A carriage that runs on two rods is pulled by a toothed belt below it. This part connects the two. Datum: carriage centre, underside of its plate; x along the travel, y rear, z up, in mm.

- Fixing: M3 screws up through the plate at (±37.5, -48), into threads above it.
- Belt: 6 wide, centred at z = -26.3, its smooth back at y = -17.7. Its two ends are clamped from behind by a toothed plate and a bar with M3 threads at x = 12, z = -20.3 and -32.3. The screws must turn from the front.
- Front wheels: 24 diameter, at (±25, -30.5), z -2 to -12; their screw heads reach z = -14.5. Fingers must be kept off them.
- Rod: 10 diameter, at y = -15, z = -7.
- A tool 20 in diameter passes upright at (0, -58).
- Belt pull 43 N at most. Room: x ±48.
- 100 a year.

The belt runs 31 mm behind the fixing screws and 26 mm below the plate, so 43 N tries to turn the part. Across screws 75 mm apart that is 43 × 31 / 75 = 18 N each sideways, and 43 × 26 / 75 = 15 N along them. With half the pull itself, 21.5 N, each screw carries at most √(18² + 15² + 21.5²) = 32 N, which is still little for M3. Shape matters more than strength, and I mill it from one aluminium block in three set-ups.

In plan it is a U, open to the front. The 44 mm mouth lets the tool through and a hexagon key in. A low rear bar, 6 mm thick and 19 mm high, joins the arms and passes under the rod.

Above that height each arm is hollowed, leaving an 8 mm wall at the front and side as a guard round its wheel. The wheel clears the side wall by 1 mm and the front wall by 0.5 mm. Its inner 9 mm shows in the mouth, where a finger could reach it from the front or from below. Two M3 threads, 8 mm deep, in the arms' floors at (±34, -25) therefore hold a 1 mm sheet that closes the mouth. The sheet is a piece of its own, which I ask the carriage's designer to add; without it this part does not keep fingers off the wheels. It lies on the floors at z = -17, 75 mm wide with front corners of radius 7, from y = -42.5 back to -21. Its front edge, 43 mm wide, is folded up at y = -45 to z = -1. That clears the wheels' screw heads by 1.5 mm and the tool by 2 mm, and the key still passes below. Its two M3 x 6 button screws lie under the wheels, so the sheet goes on before this part is hung.

A groove 6.6 wide and 0.6 deep in the rear bar takes the belt's back and keeps it level. The underside is stepped up by 16 mm at the front, so the fixing screws pass through 20 mm instead of 36.

The model, in FreeCAD:

```python
"""Belt carrier. Hangs under the carriage, guards the front wheels at the front and side, takes the sheet that closes its mouth, and holds the belt on its low rear bar.
Here z = 0 is the part's own underside, 36 mm below the underside of the carriage's plate; x and y are measured from the carriage's centre."""

import math
import FreeCAD as App
import Part
from FreeCAD import Vector

BOTH = (-1, 1)
FOOT_H = 4
PAN_T = 2
BASE_H = 30
BASE_Z = FOOT_H + PAN_T
DECK_T = 8
DECK_Z = BASE_Z + BASE_H
DECK_TOP = DECK_Z + DECK_T
RAIL_SEAT = 1
RAIL_12_TOP = 13
BELT_PITCH = 2
BELT_TIP = 0.96
TEETH = 20
PITCH_R = TEETH * BELT_PITCH / (2 * math.pi)
IDLER_W = 8.5
SPACER_L = 4.5
CLAMP_PITCH = 12
BELT_GROOVE = (6.6, 0.6)
COMB_T = 0.6
ROD_D = 10
ROD_PITCH = 30
ROD_Z = 90
TRUCK_T = 6
TRUCK_Z = DECK_TOP - RAIL_SEAT + RAIL_12_TOP
TRUCK_TOP = TRUCK_Z + TRUCK_T
X_BELT_Y = -11
X_BELT_Z = TRUCK_TOP + SPACER_L + IDLER_W / 2
BEARING_625 = (5, 8.5, 16, 5)
CARRIAGE_W = 82
CARRIAGE_Z = ROD_Z + BEARING_625[3] / 2 + SPACER_L
CHEEK_T = 7
CHEEK_SCREW_Y = (-48, 16)
CHEEK_X = (CARRIAGE_W - CHEEK_T) / 2
CARRIER_W, CARRIER_WALL, CARRIER_Y, CARRIER_MOUTH, CARRIER_H, CARRIER_BAR = 92, 8, (-51, -43), 44, 36, (6, 19)
CARRIER_STEP = (-36, 16)  # the underside is stepped up in front of this line
CARRIER_GUARD = (34, -25)  # threads for the sheet that closes the mouth and keeps fingers off the wheels
X_CLAMP_X = 12
M3, M3_PITCH, M3_CLEAR = 3, 0.5, 3.4
GUARD_DEPTH = 8


def grid(a, b, centre=(0, 0)):
    return [(centre[0] + i * a / 2, centre[1] + j * b / 2) for i in (BOTH if a else (0,)) for j in (BOTH if b else (0,))]


def about(width, middle=0):
    return middle - width / 2, middle + width / 2


def upright(shape):
    """The vertical edges of a box."""
    return [e for e in shape.Edges if abs(e.Vertexes[0].Z - e.Vertexes[-1].Z) > 1e-6]


def block(xs, ys, zs, r=0):
    """A box between three pairs of coordinates, its vertical edges rounded by r."""
    box = Part.makeBox(xs[1] - xs[0], ys[1] - ys[0], zs[1] - zs[0], Vector(xs[0], ys[0], zs[0]))
    return box.makeFillet(r, upright(box)) if r else box


CARRIER_Z = CARRIAGE_Z - CARRIER_H
CARRIER_BACK = X_BELT_Y - PITCH_R + BELT_TIP - COMB_T
BAR_FRONT = CARRIER_BACK - CARRIER_BAR[0]
BELT_Z = X_BELT_Z - CARRIER_Z

carrier = block(about(CARRIER_W), (CARRIER_Y[0], CARRIER_BACK), (0, CARRIER_H))
carrier = carrier.makeFillet(1, [e for e in upright(carrier) if abs(e.CenterOfMass.y - CARRIER_Y[0]) < 1e-6])
carrier = carrier.cut(block(about(CARRIER_MOUTH), (CARRIER_Y[0] - 10, BAR_FRONT), (-1, CARRIER_H + 1), 6.5))

above_bar = (CARRIER_BAR[1], CARRIER_BAR[1] + CARRIER_H)
carrier = carrier.cut(block(about(CARRIER_W - 2 * CARRIER_WALL), (CARRIER_Y[1], 0), above_bar, 6.5))
carrier = carrier.cut(block(about(CARRIER_W + 2), (-(ROD_PITCH + ROD_D) / 2 - 1, 0), above_bar))

carrier = carrier.cut(block(about(CARRIER_W + 2), (CARRIER_Y[0] - 1, CARRIER_STEP[0]), (-1, CARRIER_STEP[1])))

# for the belt's back
carrier = carrier.cut(block(about(CARRIER_W + 2), (CARRIER_BACK - BELT_GROOVE[1], CARRIER_BACK + 1), about(BELT_GROOVE[0], BELT_Z)))

# screws
for x, y in grid(2 * CHEEK_X, 0, (0, CHEEK_SCREW_Y[0])):
    carrier = carrier.cut(Part.makeCylinder(M3_CLEAR / 2, CARRIER_H - CARRIER_STEP[1] + 2, Vector(x, y, CARRIER_STEP[1] - 1)))

# anchor
for x, z in grid(0, CLAMP_PITCH, (X_CLAMP_X, BELT_Z)):
    carrier = carrier.cut(Part.makeCylinder(M3_CLEAR / 2, CARRIER_BAR[0] + 2, Vector(x, BAR_FRONT - 1, z), Vector(0, 1, 0)))

# guard
for x, y in grid(2 * CARRIER_GUARD[0], 0, (0, CARRIER_GUARD[1])):
    mouth = Vector(x, y, CARRIER_BAR[1])
    carrier = carrier.cut(Part.makeCylinder(M3 / 2, GUARD_DEPTH, mouth, Vector(0, 0, -1)))
    carrier = carrier.cut(Part.makeCylinder((M3 - M3_PITCH) / 2, GUARD_DEPTH + 2 * M3_PITCH, mouth, Vector(0, 0, -1)))

result = carrier.removeSplitter()
Part.show(result)
```
